A thermal camera of 115 g must stand above the floor of a moving camera head, and return to the same aim after it has been taken out.

- The camera's base is 50 mm long in the direction of view and 45 wide. Its optical axis lies 22.5 above the base and must be 68 above the floor.
- In the base, on its middle line along the view: two M4 threads 14 apart, 7 deep, and two 3 mm pin holes 32 apart, 2.8 deep.
- The floor, a 4 mm plate, has two countersunk M4 holes and two pin holes in the same pattern, right below.
- Pins are 3 × 8 mm, one round and one diamond in each joint, and should stay in the stand when it is lifted off.
- Aim after refitting: within 0.5°.
- Other devices stand close by on both sides, so it should be slim.
- Five a year, in damp air.

Floor and optical axis fix the height: 68 − 22.5 = 45.5 mm. Since both patterns lie on one line, a slim block 40 mm long and 10 wide covers them.

Two 4.5 mm holes run right through, so long M4 screws from under the floor clamp floor, stand and camera together. Nothing has to be screwed from above.

The aim comes from pins, not screws. Foot and seat each have two holes, 32 mm apart, 6 mm deep and 0.02 mm under the pin's size, so the pins stay in the stand. The diamond pin is relieved toward its round partner, so the 32 mm needn't match to 0.02 mm from piece to piece. With about 0.02 mm of play over 32 mm, each joint can turn by less than 0.04°. Pitch and roll rest on the two end faces, and the 10 mm width makes clean seats matter.

Milled from 6061 lying flat, the block gets both end faces in one set-up, which keeps them parallel.

The model, in build123d:

```python
"""Thermal stand, drawn from the middle of its foot up. HEAD_LOW, FLOOR_Z and LENS_Z are heights from the head's tilt axis, 118 above the floor."""

from build123d import *

ABOVE = (Align.CENTER, Align.CENTER, Align.MIN)
CLEAR = {2.5: 2.9, 3: 3.4, 4: 4.5, 5: 5.5, 6: 6.6, 8: 9}
DOWEL_D = 3
DOWEL_HOLE = 6
DOWEL_FIT = 0.02
SHEET = 2  # thickness of the head's aluminium sheet, which reaches under the floor
HEAD_LOW = -124
FLOOR_T = 4
FLOOR_Z = HEAD_LOW + SHEET + FLOOR_T  # its top
LENS_Z = -50
SWIR = (80, 55, 55)
THERMAL = (50, 45, 45)
THERMAL_STAND = (40, 10)
THERMAL_HOLES = 14
THERMAL_DOWELS = 32
SWIR_STAND_H, THERMAL_STAND_H = (LENS_Z - size[2] / 2 - FLOOR_Z for size in (SWIR, THERMAL))

with BuildPart() as stand:
    Box(*THERMAL_STAND, THERMAL_STAND_H, align=ABOVE)
    with GridLocations(THERMAL_HOLES, 0, 2, 1):
        Hole(CLEAR[4] / 2)
    with Locations((0, 0, 0), (0, 0, THERMAL_STAND_H)):
        with GridLocations(THERMAL_DOWELS, 0, 2, 1):
            Hole((DOWEL_D - DOWEL_FIT) / 2, DOWEL_HOLE)

result = stand.part
```
